Each drive wheel of a small robot turns on a fixed axle, and this part clamps that axle into its carrier from below. Two per robot make 600 a year.

Datum: the axle's centre, midway along its flats. The axle is 15 mm thick with flats 13 mm apart, facing up and down. The flats are 28.2 mm long between shoulders. The lower one lies 6.5 mm below the datum; the carrier's underside lies 6 mm below, so the flat stands 0.5 mm proud. The carrier has four M5 threads, 14 mm apart along the axle and 29 mm apart across it.

The motor's reaction, up to 10 N m either way, must not rock the axle on its flats. Nothing may reach more than 25 mm below the datum. Floor dust gets in.

Holding 10 N m on a flat only 7.5 mm wide takes a high clamping force. Four M5 screws at 2 N m give about 2 kN each, 8 kN together. Each flat's edges stay loaded up to 8,000 N x 7.5 mm / 6 = 10 N m, and the upper and lower flats share the motor's peak of 10 N m between them.

The cap is a plain block of 6061-T6, milled to 28 x 46 x 12 mm. The 28 mm fits between the axle's shoulders. It bends like a short beam between the screw rows: 4,000 N x 12.6 mm is 50 N m, or 75 MPa at mid-span, well within this alloy.

The screw heads sink into counterbores 9.5 wide and 5.5 deep, with 6.5 mm of metal left under them. The lowest face is then 18.5 mm below the axle's centre. Corners are rounded to 3 mm and edges chamfered 0.5.

The model, in build123d:

```python
"""Axle cap. Its four screws, at 2 N m, press the axle's flats with 8 kN.

Drawn upside down: z = 0 is the lowest face, with the screw heads, 18.5 mm below the axle's centre, and +z points to the floor. x runs along the axle.
"""

from build123d import *

CLEAR = {3: 3.4, 4: 4.5, 5: 5.5, 6: 6.6, 8: 9}  # ISO 273 medium clearance holes
LEAD_IN = 0.5
CARRIER_W = 28
CARRIER_R = 3
CAP = (CARRIER_W, 46, 12)
CAP_SCREWS = (14, 29)
CAP_SINK = (9.5, 5.5)

with BuildPart() as cap:
    with BuildSketch():
        RectangleRounded(*CAP[:2], CARRIER_R)
    extrude(amount=-CAP[2])
    chamfer(cap.edges().filter_by(Plane.XY), LEAD_IN)
    with GridLocations(*CAP_SCREWS, 2, 2):
        CounterBoreHole(CLEAR[5] / 2, CAP_SINK[0] / 2, CAP_SINK[1])

result = cap.part
```
